- Covers the elbow motor of a robot arm, with the plugs and air unions beside it.
- Datum: motor axis on the elbow's machined face; x forward, z up, height outward from the face.
- Motor: 90 mm across its flats, 150 high. Its two sockets stand out forward to x 68, between 112 and 129 high.
- Plug bracket: x 74 to 120, 50 high, with plugs tied to its edge, centred as far out as x 127 and 60 high. A pocket for the leads reaches x 170.
- M4 threads in the elbow at (−61, −34.5), (51, −65), (121, 45), (180, 0).
- Three leads leave along the upper front edge in slit grommets 18 mm wide: 12 mm at (71, 64), 10 mm at (96, 56), 7 mm at (145, 41).
- Ahead of x 85 another motor hangs over: height plus z must stay under 180. That motor's own cover hangs down to z 47, at 151 high.
- Taken off for service. Oil mist, and it swings close to people.
- 3,000 a year.

At this volume a mould pays, and it gives the curved skin, the screw recesses and the cable notches in one shot. ABS is tough enough for knocks and needs no paint.

The plan is a drop. A round end, 144 mm across at the rim, goes over the motor, and a nose runs out to x 187 past the lead pocket. The height is 156 mm with a 2.5 mm wall, which leaves 3.5 mm over the motor. The nose shortens as it rises: at 70 mm high it still reaches x 161 and covers the plugs, and at 133 mm it has drawn back to x 96, well under the neighbouring motor. The same taper is the draft that frees the part from the mould.

The four screws sit on 3 mm seats at the rim, reached by flutes down the outside, so a long key gets to them. Three open arches in the rim slide over the grommets, so the cover lifts off without unplugging a lead. It does not come straight off, though: the neighbouring motor's cover hangs down to z 47, and at x 114 this rim stands at z 52, so a straight lift would catch it by 5 mm. Lift it 75 mm, past the plugs, then ease it 10 mm down and draw it off: the rim passes at z 42, and the wall still clears its own motor by over 10 mm.

The part in build123d (millimetres):

```python
"""J3 motor cover. The origin is the motor's axis on the elbow's face; x points forward, y down (the brief's z with its sign turned) and z outward (the brief's height)."""

import functools
import math
from typing import NamedTuple
from build123d import *

STOCK = 2.5  # on cast faces that are machined
DRAFT = 2
LEAD = 0.5  # lead-in chamfer
RAMP, RAMP_ANGLE = 2, 30  # the lead-in of a bore that an O-ring enters
NOTCH_W = 3
PITCH = {3: 0.5, 4: 0.7, 5: 0.8, 6: 1, 8: 1.25, 10: 1.5, 12: 1.75, 16: 2}
CLEAR = {3: 3.4, 4: 4.5, 5: 5.5, 6: 6.6, 8: 9, 10: 11, 12: 14, 16: 18}
PX, NX, PY, NY, PZ, NZ = (Vector(v) for v in ((1, 0, 0), (-1, 0, 0), (0, 1, 0), (0, -1, 0), (0, 0, 1), (0, 0, -1)))


class Holes(NamedTuple):
    """Like holes in one face. kind: clear (through), tap, tap through, ream or countersink; sink: a counterbore's diameter and depth;
    reach: how deep the drill goes on behind a port's thread."""
    name: str
    at: list
    out: Vector
    d: float
    depth: float
    kind: str = "clear"
    sink: tuple = ()
    reach: float = 0


class Seat(NamedTuple):
    """A stepped bore: (diameter, depth) from the mouth inward; cored: the cast hole that it starts from; floor: the hole in its cast floor;
    fits: the steps that are H7, if not all; tapped: the step that is a fine thread; ramp: an O-ring enters it."""
    name: str
    at: tuple
    out: Vector
    steps: list
    cored: float = 0
    floor: float = 0
    fits: tuple = ()
    tapped: float = 0
    ramp: bool = False


class Notch(NamedTuple):
    """A zero mark, cut from a point out through the rim of a machined face. Each axis has two, which line up at its zero."""
    name: str
    at: tuple
    out: Vector
    run: Vector
    depth: float = 1.5


class Pad(NamedTuple):
    """Faces that are milled flat: round (a diameter) or oblong (two sizes), with the height that is cut away."""
    name: str
    at: list
    out: Vector
    size: tuple
    high: float = STOCK + 1
    hollow: float = 0


def polar(r, angle):
    return r * math.cos(math.radians(angle)), r * math.sin(math.radians(angle))


def facing(at, out):
    """The plane at that point which looks along out."""
    return Plane(at, x_dir=PY if abs(out.X) > 0.9 else PX - out * out.X, z_dir=out)


def corners(a, b):
    return [(a, b), (-a, b), (-a, -b), (a, -b)]


def oblong(x0, x1, y0, y1, r):
    return [(x0, y0, r), (x1, y0, r), (x1, y1, r), (x0, y1, r)]


COVER_WALL = 3
COVER_DRAFT = 1.5
J3_COVER_ROWS = [(0, 72, 187), (22, 71.2, 185), (46, 69.8, 177), (70, 67.9, 161), (94, 65.4, 139), (115, 62.5, 117), (133, 57, 96), (146, 47, 76), (153, 35, 58), (156, 20, 38)]
J3_COVER_WALL, J3_COVER_SCREWS = 2.5, [(-61, -34.5, 205), (51, -65, 278), (121, 45, 73), (180, 0, 0)]  # each with the way that its recess opens
ARCH_W = 18
ARCH_H = 10
J3_ARCHES = {"elbow lines": (12, 22), "elbow lead": (10, 48), "J4 out": (7, 100)}  # the bore, and the place along the nose's upper edge


def drop(half, nose):
    knee, tip = min(50, 0.42 * nose), 0.42 * half
    return [(-half, -half, 0.84 * half), (knee, -half, half), (nose, -tip, 0.8 * tip), (nose, tip, 0.8 * tip), (knee, half, half), (-half, half, 0.84 * half)]


J3_RIM = drop(*J3_COVER_ROWS[0][1:])


def bends(points):
    """For each corner (x, y, radius): where its arc starts, its middle, where it ends, and the radius (positive to the left)."""
    out = []
    for before, here, after in zip(points[-1:] + points[:-1], points, points[1:] + points[:1]):
        p, r = Vector(here[:2]), here[2] if len(here) > 2 else 0
        u, v = (Vector(before[:2]) - p).normalized(), (Vector(after[:2]) - p).normalized()
        half = math.radians(u.get_angle(v)) / 2
        out.append((p + u * (r / math.tan(half)), p + (u + v).normalized() * (r / math.sin(half) - r), p + v * (r / math.tan(half)), math.copysign(r, v.cross(u).Z)) if r else (p, p, p, 0))
    return out


def outline(points, on=Plane.XY):
    """A sketch through corners (x, y) or (x, y, radius)."""
    arcs, edges = bends(list(points)), []
    for (a, m, b, r), following in zip(arcs, arcs[1:] + arcs[:1]):
        edges += [Edge.make_three_point_arc(a, m, b)] if r else []
        edges += [Edge.make_line(b, following[0])] if (following[0] - b).length > 1e-5 else []
    return on * Face(Wire(edges))


def inset(points, by):
    """The same corners, moved inward."""
    turn = math.copysign(1, sum(a[0] * b[1] - b[0] * a[1] for a, b in zip(points, points[1:] + points[:1])))
    out = []
    for before, here, after in zip(points[-1:] + points[:-1], points, points[1:] + points[:1]):
        p = Vector(here[:2])
        u, v = (p - Vector(before[:2])).normalized(), (Vector(after[:2]) - p).normalized()
        q = p + PZ.cross(u + v) * (turn * by / (1 + u.dot(v)))
        out.append((q.X, q.Y, *(r and max(r - by * turn * math.copysign(1, u.cross(v).Z), 1) for r in here[2:])))
    return out


def lean(height, angle=DRAFT):
    return abs(height) * math.tan(math.radians(angle))


def slab(points, z0, z1, on=Plane.XY, mode=Mode.ADD):
    extrude(outline(points, on.offset(z0)), z1 - z0, dir=on.z_dir, mode=mode)


def drafted(points, z0, z1, on=Plane.XY, angle=DRAFT, mode=Mode.ADD):
    """A block that narrows from z0 to z1."""
    loft([outline(points, on.offset(z0)), outline(inset(points, lean(z1 - z0, angle)), on.offset(z1))], ruled=True, mode=mode)


def spun(profile, on=Plane.XY, mode=Mode.ADD):
    """A profile of (radius, height) or (radius, height, fillet), revolved about the plane's normal."""
    revolve(outline(profile, Plane(on.origin, x_dir=on.x_dir, z_dir=-on.y_dir)), Axis(on.origin, on.z_dir), mode=mode)


def disc(d, z0, z1, on=Plane.XY, bore=0, mode=Mode.ADD):
    spun([(bore / 2, z0), (d / 2, z0), (d / 2, z1), (bore / 2, z1)], on, mode)


def drilled(holes):
    """The drill of a hole, and the depth of its full diameter."""
    if holes.kind.startswith("tap"):
        return round(holes.d - PITCH[holes.d] + 0.01, 1), holes.reach or holes.depth + (2 * PITCH[holes.d] if holes.kind == "tap" else 0)
    return (holes.d - 0.2, holes.depth + 1) if holes.kind == "ream" else (holes.d, holes.depth)


def lead_in(seat):
    """The length of a seat's lead-in, and its angle to the axis."""
    return (RAMP, RAMP_ANGLE) if seat.ramp else (LEAD, 45)


def machine(*cuts):
    """Cuts pads, seats, holes and notches out of the part that is being built."""
    for cut in cuts:
        if isinstance(cut, Notch):
            r = NOTCH_W / 2
            slab(oblong(-r, cut.run.length + r, -r, r, r), -cut.depth, LEAD, Plane(cut.at, cut.run, cut.out), Mode.SUBTRACT)
            continue
        with BuildPart(mode=Mode.PRIVATE) as tool:
            if isinstance(cut, Pad) and len(cut.size) == 1:
                disc(cut.size[0], 0, cut.high)
            elif isinstance(cut, Pad):
                slab([(x, y, 10) for x, y in corners(cut.size[0] / 2, cut.size[1] / 2)], 0, cut.high)
            elif isinstance(cut, Seat):
                r, tops = cut.steps[0][0] / 2, [lead_in(cut)[0]] + [depth for _, depth in cut.steps]
                spun([(0, 0), (r + lean(*lead_in(cut)), 0), *[(d / 2, -z) for (d, depth), top in zip(cut.steps, tops) for z in (top, depth)], (0, -tops[-1])])
            else:
                r, (drill, deep) = cut.d / 2, drilled(cut)
                mouth = [(cut.sink[0] / 2, 0), *([] if cut.kind == "countersink" else [(cut.sink[0] / 2, -cut.sink[1])]), (r, -cut.sink[1])] if cut.sink else []
                point = [(drill / 2, -cut.depth), (drill / 2, -deep), (0, -deep - lean(drill / 2, 20))] if cut.kind in ("tap", "ream") else [(0, -deep)]
                spun([(0, LEAD), ((mouth or [(r,)])[0][0], LEAD), *mouth, (r, -cut.depth), *point])
        add([facing(p, cut.out) * tool.part.solid() for p in ([cut.at] if isinstance(cut, Seat) else cut.at)], mode=Mode.SUBTRACT)


J3_COVER_HOLES = Holes("screws", [(x, -z, 0) for x, z, _ in J3_COVER_SCREWS], NZ, CLEAR[4], COVER_WALL)


def screw_recess(on, r, high, wall):
    """A flute down a cover's side to a screw's seat, open toward the plane's x; with a wall, what it takes from the room inside."""
    drafted(oblong(-r - wall, 30, -r - wall, r + wall, r + wall - 0.2), -2 if wall else COVER_WALL, high, on, -COVER_DRAFT, Mode.SUBTRACT)


@functools.cache
def j3_cover_body(wall=0):
    shares = [1 - wall / max(sizes) for sizes in zip(*J3_COVER_ROWS)]
    rows = [[size * share for size, share in zip(row, shares)] for row in J3_COVER_ROWS]
    with BuildPart() as cup:
        loft([outline(drop(half, nose), Plane.XY.offset(z)) for z, half, nose in rows])
        for at, (*_, way) in zip(J3_COVER_HOLES.at, J3_COVER_SCREWS):
            screw_recess(Plane(at, x_dir=polar(1, -way)), 4.5, J3_COVER_ROWS[-1][0], wall)
            if wall:
                fillet([edge for edge in cup.edges(Select.NEW) if edge.center().Z > 1], wall / 2)
    return cup.part


def arch(by=0, foot=0):
    r = ARCH_W / 2 + by
    return [(-r - lean(ARCH_H - foot, 5), foot), (r + lean(ARCH_H - foot, 5), foot), (r - lean(r, 5), ARCH_H + r, r - 1), (lean(r, 5) - r, ARCH_H + r, r - 1)]


def arch_plane(at, out):
    return Plane(at, x_dir=PZ.cross(out), z_dir=out)


def cable_arches(planes):
    with BuildPart() as arches:
        for plane in planes:
            slab(arch(foot=-1), -6, 6, plane)
    return arches.part


NOSE_KNEE, NOSE_TIP = (Vector(corner[:2]) for corner in inset(J3_RIM, 2)[1:3])
NOSE_EDGE = (NOSE_TIP - NOSE_KNEE).normalized()
J3_ARCH_PLANES = [arch_plane(NOSE_KNEE + NOSE_EDGE * along, NOSE_EDGE.cross(PZ)) for _, along in J3_ARCHES.values()]

with BuildPart() as cover:
    add(j3_cover_body())
    add(j3_cover_body(J3_COVER_WALL), mode=Mode.SUBTRACT)
    add(cable_arches(J3_ARCH_PLANES), mode=Mode.SUBTRACT)
    machine(J3_COVER_HOLES)

result = cover.part
```
